This part carries a servo motor's power contacts through its wall. Take x across, y toward the shaft's end, and heights from the metal face it is screwed to.

- Contacts, all at y = 0: three 200 V phases, 1.6 mm thick, at x = -10.4, -6.2 and -2; earth, 1.6 mm, at 2.2; 24 V pair, 1 mm, at 8.25 and 10.75. Each has a collar to hold it by.
- Phases and 24 V run from +10.5 to -26.3 mm, into sockets that start at -19.8. Earth runs from +12.5 to -2.5.
- Metal face: 39 mm wide, from y = 10 to -20.5.
- Opening below: 26.6 mm wide from y = 3.5 to -8.5, then 22 mm to -17.5. The 22 mm part has a floor 8.3 mm down, and the earth's screw and terminal on it rise to 4.6 mm below the face.
- M2.5 screws at x = ±16.3, y = 7 and -15. A 2 mm gasket is to be squeezed to 1.5.
- A steel catch, 5 mm wide, holds the plug, which will be made to match and must fit one way only.
- Height: 18 mm at most. IP67, flame-retardant, 20,000 a year.

Seven metal pieces have to be held and sealed, so I mould the housing round them. PBT with 30% glass is stiff, insulates well and comes in a V0 grade. The contacts' collars lie buried in a 3.5 mm floor. That holds them, but PBT doesn't bond to metal, and a hairline gap is left along each of the six contacts: with moulding alone, the part would miss IP67. So I have each moulding vacuum-impregnated with sealing resin, which fills the gaps, and washed before the resin cures, which keeps the contacts bare. Each is then tested for leaks at 0.1 bar, the pressure under 1 m of water, before it is fitted.

Round the contacts stands a shroud, 28.6 x 9 mm, which ends 14.2 mm over the metal. A wall at x = 5.2 parts earth and phases from the 24 V. It is off centre, so it also keys the plug.

Below, two stems insulate the live contacts to within 0.5 mm of their sockets.

The plate is only 2.7 mm thick, and the gasket pushes up between the screws. Four corner pads, 1.5 mm high, take the screws' force and set the squeeze. A skirt, 5 mm deep, stiffens the plate at the rear and guides it into the opening. The thick blocks before and behind the shroud are cored from below.

CAD program (build123d, mm):

```python
"""Power connector housing.

z = 0 is the plate's underside, 1.5 mm over the metal face. The brake's pins are the 24 V pair.
Once moulded, it is vacuum-impregnated with resin, which seals the gaps along the contacts.
"""

from functools import cache
from build123d import *

DRAFT = 1  # degrees, plate, blocks and hollows
FINE_DRAFT = 0.6  # degrees, long walls: shroud, mouth and stems
MOULD_ROOT, PLATE_ROOT = 0.6, 0.4  # inside corners of the power connector: in its rooms, and beside its screws' heads
GASKET_GAP = 1.5
CLEAR = {2: 2.4, 2.5: 2.9, 3: 3.4, 4: 4.5, 5: 5.5, 6: 6.6, 8: 9}
FRAME_END = 67.5
PEDESTAL_W, PEDESTAL_TOP, PEDESTAL_END = 39, 71.3, 98
LEDGE_W = 22
LEDGE_END = 95
PIN_ROW_Z, PIN_PITCH, POWER_PIN_D, BRAKE_PITCH, BRAKE_PIN_D = 77.5, 4.2, 1.6, 2.5, 1
PHASE_X, PARTITION_X, PARTITION_T, BRAKE_X = -6.2, 5.2, 1.3, 9.5  # the earth and a wall stand between the phases and the 24 V
PIN_TOP, EARTH_TOP, PARTITION_TOP, EARTH_TAIL = 9, 11, 12.2, 4  # a plug meets the wall first, then the earth
STEM_END, STEM_WALL, PIN_TIP = 52, 1.4, 45  # over the shaft: the live contacts reach down to their sockets
PIN_COLLAR, PIN_COLLAR_L = 0.3, 1.2  # buried in the floor, it holds a contact both ways
POWER_PLATE_T = 2.7
POWER_SCREW_X = 16.3
POWER_SCREW_Z = (70.5, 92.5)
SHROUD_W, SHROUD_D, SHROUD_H, SHROUD_WALL = 28.6, 9, 12.7, 1.4
STEP_W, STEP_D, STEP_H, HOOD_D, HOOD_H, HOOD_RIB_X = 26, 4.5, 6, 7, 11.3, (-9.5, -2, 5.5)
LATCH_X, LATCH_Z, LATCH_W, LATCH_T, LATCH_H, LATCH_TAB, LATCH_WINDOW = -7, 4, 5, 0.6, 4, (3, 1.8), (2, 2.3)
LATCH_TANG, LATCH_NOTCH, LATCH_SILL = 3.2, (0.9, 1.2), 0.3
PAD_X, PAD_Z, SKIRT_T, SKIRT_H, SKIRT_L, SKIRT_PLAY = 15.2, (73, 89.5), 1.8, 5, 6.5, 0.3


def outline(points, plane=Plane.XY):
    """A closed sketch through points; a third number rounds that corner."""
    corners = [p[:2] for p in points]
    if sum(a[0] * b[1] - b[0] * a[1] for a, b in zip(corners, corners[1:] + corners[:1])) < 0:
        corners.reverse()
    with BuildSketch(plane) as shape:
        Polygon(*corners, align=None)
        for point in (p for p in points if len(p) == 3):
            fillet(shape.vertices().sort_by_distance((*point[:2], 0))[0], point[2])
    return shape.sketch


def section(points):
    """Half a section through the axis, as (radius, z)."""
    return outline(points, Plane.XZ)


def patch(x0, x1, y0, y1, z, corner=0):
    """A rectangle at height z."""
    return outline([(x, y, corner) if corner else (x, y) for x, y in ((x0, y0), (x1, y0), (x1, y1), (x0, y1))], Plane.XY.offset(z))


POWER_SCREWS = [(way * POWER_SCREW_X, z) for z in POWER_SCREW_Z for way in (1, -1)]
PHASE_PINS = {phase: (PHASE_X + k * PIN_PITCH, 0) for k, phase in enumerate("VUW", -1)}
EARTH_PIN = (PHASE_X + 2 * PIN_PITCH, 0)
BRAKE_PINS = [(BRAKE_X + way * BRAKE_PITCH / 2, 0) for way in (-1, 1)]
POWER_HOLES = [(x, PIN_ROW_Z - z) for x, z in POWER_SCREWS]
POWER_Y = PEDESTAL_TOP + GASKET_GAP
POWER_FLOOR = 3.5
SHROUD_FRONT = SHROUD_D / 2
LATCH_PLACE = Pos(LATCH_X, SHROUD_FRONT + 1, LATCH_Z)
STEP_X = LATCH_X + LATCH_W / 2 + 1  # beside the catch the step is higher
PLATE_Y = (PIN_ROW_Z - PEDESTAL_END, PIN_ROW_Z - FRAME_END)
PAD_Y = (PIN_ROW_Z - PAD_Z[1], PIN_ROW_Z - PAD_Z[0])


@cache
def contact_pin(diameter, top, floor, tail):
    """A turned contact, moulded into a floor that starts at z = 0."""
    r, collar, low, high = diameter / 2, diameter / 2 + PIN_COLLAR, (floor - PIN_COLLAR_L) / 2, (floor + PIN_COLLAR_L) / 2
    with BuildPart() as pin:
        revolve(section([(0, -tail), (r, -tail, 0.8 * r), (r, low), (collar, low), (collar, high), (r, high), (r, top, 0.8 * r), (0, top)]), Axis.Z)
    return pin.part


def make_power_contact():
    return contact_pin(POWER_PIN_D, PIN_TOP, POWER_FLOOR, POWER_Y - PIN_TIP)


def make_brake_contact():
    return contact_pin(BRAKE_PIN_D, PIN_TOP, POWER_FLOOR, POWER_Y - PIN_TIP)


def make_earth_contact():
    return contact_pin(POWER_PIN_D, EARTH_TOP, POWER_FLOOR, EARTH_TAIL)


@cache
def make_catch():
    """Stands on z = 0: two legs and a bar for the plug's barb, a tab to lead it on, and a notched tang that is moulded in."""
    half, tab, neck, notch = LATCH_W / 2, LATCH_TAB[0] / 2, LATCH_W / 2 - LATCH_NOTCH[0], ((LATCH_NOTCH[1] - LATCH_TANG) / 2, -(LATCH_NOTCH[1] + LATCH_TANG) / 2)
    side = [(tab, LATCH_H + LATCH_TAB[1], 0.5), (tab, LATCH_H, 0.3), (half, LATCH_H, 0.5), (half, notch[0], 0.3), (neck, notch[0], 0.3),
            (neck, notch[1], 0.3), (half, notch[1], 0.3), (half, -LATCH_TANG, 0.3)]
    with BuildPart() as latch:
        with BuildSketch(Plane.XZ):
            add(outline(side + [(-x, y, corner) for x, y, corner in side[::-1]]))
            with Locations((0, LATCH_SILL)):
                RectangleRounded(*LATCH_WINDOW, 0.3, align=(Align.CENTER, Align.MIN), mode=Mode.SUBTRACT)
        extrude(amount=-LATCH_T)
    return latch.part


def power_inserts():
    return [*[Pos(*p) * make_power_contact() for p in PHASE_PINS.values()], Pos(*EARTH_PIN) * make_earth_contact(),
            *[Pos(*p) * make_brake_contact() for p in BRAKE_PINS], LATCH_PLACE * make_catch()]


@cache
def power_hollows():
    """Cored from below: the hood behind the shroud, and the step in front of it."""
    back = SHROUD_FRONT - SHROUD_D
    with BuildPart() as hollows:
        extrude(patch(2 - STEP_W / 2, STEP_W / 2 - 2, back - HOOD_D + 1.8, back - 0.3, 0, 0.8), HOOD_H - 1.8, taper=DRAFT)
        fillet(hollows.edges().group_by(Axis.Z)[-1], MOULD_ROOT)
        extrude(patch(STEP_X + 1.7, STEP_W / 2 - 1.7, SHROUD_FRONT - 0.1, SHROUD_FRONT + 2.5, 0, 0.8), STEP_H - 1.8, taper=DRAFT)
        fillet(hollows.edges(Select.LAST).group_by(Axis.Z)[-1], MOULD_ROOT)
    return hollows.part


def power_mouth():
    """The room for the plug, parted by the wall beside the brake's pins, which also keys it."""
    w, d = SHROUD_W / 2 - SHROUD_WALL, SHROUD_D / 2 - SHROUD_WALL
    with BuildPart() as mouth:
        extrude(patch(-w, w, -d, d, SHROUD_H, 0.8), POWER_FLOOR - SHROUD_H, taper=FINE_DRAFT)
        with BuildSketch(Plane.XY.offset(POWER_FLOOR)):
            with Locations((PARTITION_X, 0)):
                Rectangle(PARTITION_T + 0.1, SHROUD_D)
        extrude(amount=PARTITION_TOP - POWER_FLOOR, taper=FINE_DRAFT, mode=Mode.SUBTRACT)
        fillet(mouth.edges().group_by(Axis.Z)[0], MOULD_ROOT)
    return mouth.part


def on_power_plate(x0, x1, y0, y1, top, corner=0.8, draft=DRAFT):
    """The connector's plate with one block on it, rounded at its foot."""
    with BuildPart() as block:
        extrude(patch(-PEDESTAL_W / 2, PEDESTAL_W / 2, *PLATE_Y, 0, 1), POWER_PLATE_T, taper=DRAFT)
        extrude(patch(x0, x1, y0, y1, 1, corner), top - 1, taper=draft)
        fillet(block.faces().filter_by(Plane.XY).sort_by(Axis.Z)[1].inner_wires().edges(), PLATE_ROOT)
    return block.part


inserts = True

back = SHROUD_FRONT - SHROUD_D
skirt, skirt_end = LEDGE_W / 2 - SKIRT_PLAY, PIN_ROW_Z - LEDGE_END + SKIRT_PLAY
with BuildPart() as housing:
    add([on_power_plate(-SHROUD_W / 2, SHROUD_W / 2, back, SHROUD_FRONT, SHROUD_H, 1, FINE_DRAFT),
         on_power_plate(STEP_X, STEP_W / 2, SHROUD_FRONT - 1, SHROUD_FRONT + STEP_D, STEP_H),
         on_power_plate(-STEP_W / 2, STEP_X + 1, SHROUD_FRONT - 1, SHROUD_FRONT + STEP_D - 1, LATCH_Z),
         on_power_plate(-STEP_W / 2, STEP_W / 2, back - HOOD_D, back + 1, HOOD_H)])
    for x in HOOD_RIB_X:  # three low ribs on the hood's roof
        extrude(patch(x - 1.6, x + 1.6, back - HOOD_D + 0.4, back + 1, HOOD_H - 0.5), 1.7, taper=3 * DRAFT)
    add(power_mouth(), mode=Mode.SUBTRACT)
    for x0, x1 in ((-PEDESTAL_W / 2, -PAD_X), (PAD_X, PEDESTAL_W / 2)):  # pads that take the screws' force and set the gasket's squeeze
        for y0, y1 in zip((PLATE_Y[0], PAD_Y[1]), (PAD_Y[0], PLATE_Y[1])):
            extrude(patch(x0, x1, y0, y1, 0, 1), -GASKET_GAP)
    with BuildSketch():  # a skirt that stiffens the plate over the gasket, and pilots it in the well
        add(patch(-skirt, skirt, skirt_end, skirt_end + 2 * SKIRT_L, 0, 2))
        add(patch(SKIRT_T - skirt, skirt - SKIRT_T, skirt_end + SKIRT_T, skirt_end + 2 * SKIRT_L, 0, 0.6), mode=Mode.SUBTRACT)
        add(patch(-skirt, skirt, skirt_end + SKIRT_L, skirt_end + 2 * SKIRT_L, 0), mode=Mode.SUBTRACT)
    extrude(amount=-SKIRT_H, taper=1.5 * DRAFT)
    with BuildSketch():  # two stems insulate the live contacts down to their sockets
        for x, span, diameter in ((PHASE_X, 2 * PIN_PITCH, POWER_PIN_D), (BRAKE_X, BRAKE_PITCH, BRAKE_PIN_D)):
            with Locations((x, 0)):
                SlotCenterToCenter(span, diameter + 2 * STEM_WALL)
    extrude(amount=STEM_END - POWER_Y, taper=FINE_DRAFT)
    fillet(housing.edges(Select.LAST).group_by(Axis.Z)[-1], MOULD_ROOT)
    add(power_hollows(), mode=Mode.SUBTRACT)
    if inserts:
        add(power_inserts(), mode=Mode.SUBTRACT)
    with Locations(*POWER_HOLES):
        Hole(CLEAR[2.5] / 2, POWER_PLATE_T)

result = housing.part
```
